Between the inlet rows of a turbomolecular pump's rotor stand fixed blades that slow the gas and pass it downward. They must go in from the side, because the rotor is already built; two identical pieces make a row. The rotor rows leave 11 mm between them, and 1 mm of running gap is wanted at each face. Rotor blades reach from 88 to 146 mm in diameter and slope at 40°, with the upper edge leading as the rotor turns anticlockwise, seen from the inlet; the hub between them is 62 mm. The row's outer edge is clamped with 190 N on a ring of 148 mm bore and 153.88 mm outside, within a skirt of 154 mm bore. Four pieces a pump make 1600 a year.

A fixed row carries little load, so 6061-T6 is enough. I turn a full ring, mill its passages on five axes and cut it in two by wire, so one ring gives both halves and the 0.3 mm cut is the only loss.

The half is 9 mm thick, for 1 mm to each rotor row. Its inner edge is 64 mm across, 1 mm off the hub, and its outside 153.88 mm fits the skirt. The rim outside the vanes is 3.9 mm wide, but only 3.1 mm at the faces, where the corners of the slanting passages reach out to 147.6 mm across. That still gives the clamping ring, 2.9 mm wide from its 148 mm bore, its whole seat.

The vanes span 88 to 146 mm like the rotor's blades, and slope at 40° the other way. They are 0.7 mm thick, on a pitch of 26 to the circle. Each half has 12 passages. The two that would lie on the split stay closed, so the wire never slices a vane; that costs 8% of the openings. Corner radii of 2.1 mm suit the cutter.

CAD program (FreeCAD, mm):

```python
"""Inlet stator half."""

import FreeCAD as App
import Part
from FreeCAD import Vector
from math import pi, radians, sin, tan

WIDE_PLAY = 0.12
angle, height, blade, root_d, vanes, nose, hub_d = 40, 9, 0.7, 88, 26, 2.1, 62  # blades without twist
TIP_D = 146
GAP = 1
STATOR_D = 154
SPLIT = 0.3
PITCH = 2 * (height + GAP)


def passage():
    """The gap between two blades: the plane square to their slope, and its corners in that plane."""
    plane = App.Placement(Vector(0, 0, -height / 2), App.Rotation(Vector(1, 0, 0), 90 - angle))
    side = [(r, r * tan(pi / vanes) * sin(radians(angle)) - blade / 2) for r in (root_d / 2, TIP_D / 2)]
    return plane, [(r, -w) for r, w in side] + side[::-1]


def passage_cutter():
    plane, corners = passage()
    points = [Vector(x, y, -PITCH) for x, y in corners]
    outline = Part.Face(Part.makePolygon(points + points[:1]))
    cutter = outline.extrude(Vector(0, 0, 2 * PITCH))
    cutter = cutter.makeFillet(nose, [e for e in cutter.Edges if abs(e.CenterOfMass.z) < 0.001])
    cutter.Placement = plane
    return cutter


def stator_blank():
    base = Vector(0, 0, -height)
    outside = Part.makeCylinder((STATOR_D - WIDE_PLAY) / 2, height, base)
    bore = Part.makeCylinder(hub_d / 2 + GAP, PITCH, Vector(0, 0, -PITCH / 2))
    return outside.cut(bore)


def make_stator_half():
    cutter, step = passage_cutter(), 360 / vanes
    side = Part.makeBox(STATOR_D, STATOR_D, PITCH, Vector(-STATOR_D / 2, SPLIT / 2, -PITCH / 2))
    half = stator_blank().common(side)
    for i in range(1, vanes // 2):
        half = half.cut(cutter.rotated(Vector(0, 0, 0), Vector(0, 0, 1), i * step))
    return half


result = make_stator_half()
Part.show(result)
```
